The silencer of a V-twin engine hangs beside it on two exhaust pipes that enter from below. It needs a third hold at mid-height, so that it can't sway on those pipes.

Taken from the silencer's axis, which is level:
- The shell is stainless steel, 152.4 mm in diameter and 2 mm thick.
- The engine offers an upright boss between its cylinders, 230 mm inboard. The boss is 56 mm wide, from 13 to 47 mm below the axis, with two M8 threads 28 mm apart, 30 mm below.
- Silencer and shields weigh about 7 kg; the pipes carry the weight.
- When hot, the pipes lift the silencer by about 1 mm.
- Heat, engine shake and rain act together.

One per machine, 120 a year.

The stay must be stiff against sway but give way as the hot pipes lift the silencer. A level plate does both: pushed along its plane it is stiff, while 3 mm of thickness over about 150 mm of length bends easily by 1 mm.

It is laser-cut from 3 mm stainless 304, which welds to the shell and stands the heat without paint. The plate meets the shell level with its axis, so sway loads it in line rather than twisting the shell.

At the engine it is folded down by 90° into a 46 mm flange that lies on the boss. The width is 56 mm, the same as the boss, which gives a long weld and room for both bolts. The holes are 10 mm for M8 bolts: the silencer is welded up with its pipes and this stay, and the extra play lets all of them seat on the engine without being forced.

The part in CadQuery (millimetres):

```python
"""Silencer stay, drawn where it sits on the machine: x to the right, y forward, z up.

The silencer's axis runs along y at x = -380, z = 635; the engine's boss is toward +x, with its middle at y = 190."""

import cadquery as cq

SIDES = (-1, 1)

CRANK = (0, 190)
SILENCER_AT = (-380, 635)
SILENCER_D = 152.4
SILENCER_STAY_X, SILENCER_STAY_W, SILENCER_STAY_T, SILENCER_STAY_DROP = -150, 56, 3, 46  # from the shell to a boss between the cylinders
SILENCER_STAY_BOLTS = [(CRANK[1] + s * 14, SILENCER_AT[1] - 30) for s in SIDES]  # (y, z)

radius = 4  # inside the bend
outer = radius + SILENCER_STAY_T

x, top = SILENCER_AT[0] + SILENCER_D / 2, SILENCER_AT[1] + SILENCER_STAY_T / 2
stay = (
    cq.Workplane("XZ", origin=(0, CRANK[1] + SILENCER_STAY_W / 2, 0))
    .moveTo(x, top)
    .lineTo(SILENCER_STAY_X - outer, top)
    .tangentArcPoint((SILENCER_STAY_X, top - outer), relative=False)
    .lineTo(SILENCER_STAY_X, top - SILENCER_STAY_DROP)
    .lineTo(SILENCER_STAY_X - SILENCER_STAY_T, top - SILENCER_STAY_DROP)
    .lineTo(SILENCER_STAY_X - SILENCER_STAY_T, top - outer)
    .tangentArcPoint((SILENCER_STAY_X - outer, top - SILENCER_STAY_T), relative=False)
    .lineTo(x, top - SILENCER_STAY_T)
    .close()
    .extrude(SILENCER_STAY_W)
)
bolts = (
    cq.Workplane("YZ", origin=(SILENCER_STAY_X - SILENCER_STAY_T, 0, 0))
    .pushPoints(SILENCER_STAY_BOLTS)
    .circle(10 / 2)
    .extrude(SILENCER_STAY_T)
)

result = stay.cut(bolts)
```
